Under the elbow of an arm robot hangs its drive, and the last thing on it, just over the patient's lap, is a round driver board. Design the cover for the board; 100 a year.

Measure from the end face it seats on, which is 70 mm across. A disc on that face, 55.8 mm in diameter and 2 high, is there to centre it. The board is 50 mm across. Three spacers with M3 threads stand beyond it on a 43 mm circle, at 30°, 150° and 270°; their ends are 33.6 mm from the face. One cable enters from the side at 90°, 27.5 mm from the face, through a split cord grip that snaps into a 9 mm hole in walls up to 2 mm thick. The cover keeps fingers out, takes bumps from knees, and should help the board lose heat.

A plain cup does this. It is turned from 6061 bar, so it is stiff enough for knees and sheds heat, and anodised because people touch it.

The 56 mm bore slips over the centring disc with 0.2 mm to spare and leaves 3 mm round the board for wires. The cord grip allows a 2 mm wall at most, and I use all of it, so the outside is 60 mm.

The inside is 33.6 mm deep, so the end wall lands on the three spacers just as the rim meets its seat. Three M3 screws through 3.4 mm holes then clamp it, and the board stays screwed down when they come out. The cable runs through a closed hole, though, so the cap stays threaded on it. To take it right off, free the grip, feed in some slack as the cap is lowered, unplug the cable from the board and draw its plugs, 7.5 x 2 mm at most, out through the hole one by one. The end wall is 2.4 mm thick, which makes 36 mm in all. The outer edge has a 1.5 mm chamfer toward the lap, and the rim a 0.5 mm one inside to find the disc.

The model, in CadQuery:

```python
"""Elbow cap."""

import cadquery as cq

CLEAR = {3: 3.4}
LEAD_IN = 0.5
REGISTER = 2
CAP_D = 60
BOARD_T, BOARD_PCD, BOARD_BELOW, BOARD_ABOVE = 1.6, 43, 20, 10
CAP_WALL, CAP_TOP = 2, 2.4
CAP_H = REGISTER + BOARD_BELOW + BOARD_T + BOARD_ABOVE + CAP_TOP
GROMMET_HOLE, GROMMET_Z = 9, 27.5

part = (
    cq.Workplane("XY")
    .circle(CAP_D / 2)
    .extrude(CAP_H)
    .faces(">Z")
    .edges()
    .chamfer(1.5)
)

recess = cq.Workplane("XY").circle(CAP_D / 2 - CAP_WALL).extrude(CAP_H - CAP_TOP)
part = (
    part.cut(recess)
    .faces("<Z")
    .edges(cq.selectors.RadiusNthSelector(0))
    .chamfer(LEAD_IN)
)

board_screws = (
    cq.Workplane("XY", origin=(0, 0, CAP_H - CAP_TOP))
    .polarArray(BOARD_PCD / 2, 30, 360, 3)
    .circle(CLEAR[3] / 2)
    .extrude(CAP_TOP)
)
grommet_hole = (
    cq.Workplane("XZ", origin=(0, CAP_D / 2, GROMMET_Z))
    .circle(GROMMET_HOLE / 2)
    .extrude(5)
)

result = part.cut(board_screws).cut(grommet_hole)
```
